The left panel of a drone's V tail has a foam core and two skins. This is the skin that faces inward and down.

- Datum: x aft from the leading edge, y along the panel from the boom's axis.
- Printed end fittings close the panel at y 26 and 544.
- The section is the same all along: 9.5 deep at most on this side of the chord plane, where it meets the outer skin. The rudder's hinge lies at x 124, and the skin must end 1.3 ahead of it with a face 6 high for the hinge strip.
- A servo is reached through this side; its cover, 51 × 61, lies flush, centred at x 61, y 108.
- Air load under 1 kPa, full sun; every gram here counts double. 200 a year.

The foam keeps the surface in shape, so I take the thinnest sheet that forms well: 0.5 mm ASA, about 35 g for the whole skin. ASA also keeps its strength in the sun.

It is 517.7 mm long, which leaves 0.15 mm at each end fitting. The section doesn't change along it, so the mould is simple. It is hollow, and gives the outside its surface.

The rear edge turns through a 2 mm corner into the web that the hinge strip needs. This also stiffens the one long edge that would otherwise be limp in handling. The skin ends 0.09 mm from the chord plane, half the bond line to its partner.

The only cut is the servo's opening, 52 × 62 with 5 mm corners. It leaves 0.4 mm all round the cover. The rounded corners keep cracks from starting in the thin sheet.

The part in FreeCAD (millimetres):

```python
"""Tail inner skin left. Here y = 0 is the panel's middle, 285 from the boom's axis; the chord plane is z = 0, and the skin lies under it."""

import math
import FreeCAD as App
import Part
from FreeCAD import Vector

SKIN = 0.5
SEAM = 0.09
ROOT_GAP = 0.15
HINGE_GAP = 1.3
CORNER_R = 2
FLAP_C = 52
FLAP_T = 12
SERVO_BAY = (52, 62)
SERVO_BAY_X = -63
TAIL_HINGE, TAIL_HIGH, TAIL_ROOT, TAIL_END, TAIL_BAY = 124, 9.5, 26, 544, 108
TAIL_SKIN_L = TAIL_END - TAIL_ROOT - 2 * ROOT_GAP
FAR = 4000


def cos(a):
    return math.cos(math.radians(a))


def spline(points):
    curve = Part.BSplineCurve()
    curve.interpolate(Points=points, Parameters=[float(k) for k in range(len(points))])
    return curve.toShape()


def slab(x=(-FAR, FAR), y=(-FAR, FAR), z=(-FAR, FAR)):
    (x0, x1), (y0, y1), (z0, z1) = sorted(x), sorted(y), sorted(z)
    return Part.makeBox(x1 - x0, y1 - y0, z1 - z0, Vector(x0, y0, z0))


def rim_at(wall):
    """Half bodies run a little past their seam, and their rooms further."""
    return -0.6 if wall > 0 else -0.3


def naca(u):
    """Thickness along a four-digit section, 1 at its thickest."""
    return 2.969 * math.sqrt(u) - 1.26 * u - 3.516 * u ** 2 + 2.843 * u ** 3 - 1.015 * u ** 4


def foil(lead, rear, flap, high, edge):
    """One side of a section from the leading edge (0) to the rear web (1), where it is edge high."""
    u = (rear - lead) / (rear - lead + flap)
    return lambda s: Vector(lead + s * (rear - lead), 0, high * naca(u * s) + (edge - high * naca(u)) * s * s)


def tail_foil():
    return foil(0, TAIL_HINGE - HINGE_GAP, FLAP_C, TAIL_HIGH, FLAP_T / 2)


def foil_points(line, grow, end=1.0, steps=14):
    """Points along one side, grown outward."""
    points = []
    for k in range(steps + 1):
        s = end * (k / steps) ** 2
        way = (line(min(s + 1e-4, 1)) - line(max(s - 1e-4, 0))).normalize() if k else Vector(0, 0, 1)
        points.append(line(s) + Vector(-way.z, 0, way.x) * grow)
    return points


def skin_section(line, y, side, wall):
    """A skin's section: nose, camber, and the rear web turned down to the seam."""
    rear, r, rim = line(1).x - wall, CORNER_R - wall, rim_at(wall)
    points = foil_points(line, -wall, 1 - CORNER_R / (line(1).x - line(0).x))
    points[0], top = Vector(points[0].x, 0, rim), points[-1]
    corner = [top, Vector(top.x + (rear - top.x) * cos(45), 0, top.z - r * (1 - cos(45))), Vector(rear, 0, top.z - r)]
    web = [Vector(rear + 0.05, 0, rim)]
    points, corner, web = [[Vector(p.x, y, side * p.z) for p in row] for row in (points, corner, web)]
    return Part.Wire([
        spline(points),
        Part.Arc(*corner).toShape(),
        Part.LineSegment(corner[-1], web[0]).toShape(),
        Part.LineSegment(web[0], points[0]).toShape(),
    ])


def tail_form(side, start, end, wall=0.0):
    """The outer (1) or inner (-1) half of a tail panel, ahead of the hinge."""
    return Part.Face(skin_section(tail_foil(), start, side, wall)).extrude(Vector(0, end - start, 0))


def tail_cutout():
    length, width = SERVO_BAY
    x, y = TAIL_HINGE + SERVO_BAY_X, TAIL_BAY - (TAIL_ROOT + TAIL_END) / 2
    box = Part.makeBox(length, width, 20, Vector(x - length / 2, y - width / 2, -20))
    return box.makeFillet(5, [e for e in box.Edges if e.BoundBox.ZLength > 10])


side = -1

part = tail_form(side, -TAIL_SKIN_L / 2, TAIL_SKIN_L / 2).common(slab(z=(side * SEAM, side * FAR)))
part = part.cut(tail_form(side, -TAIL_SKIN_L, TAIL_SKIN_L, SKIN))
part = part.cut(tail_cutout())

result = part
Part.show(result)
```
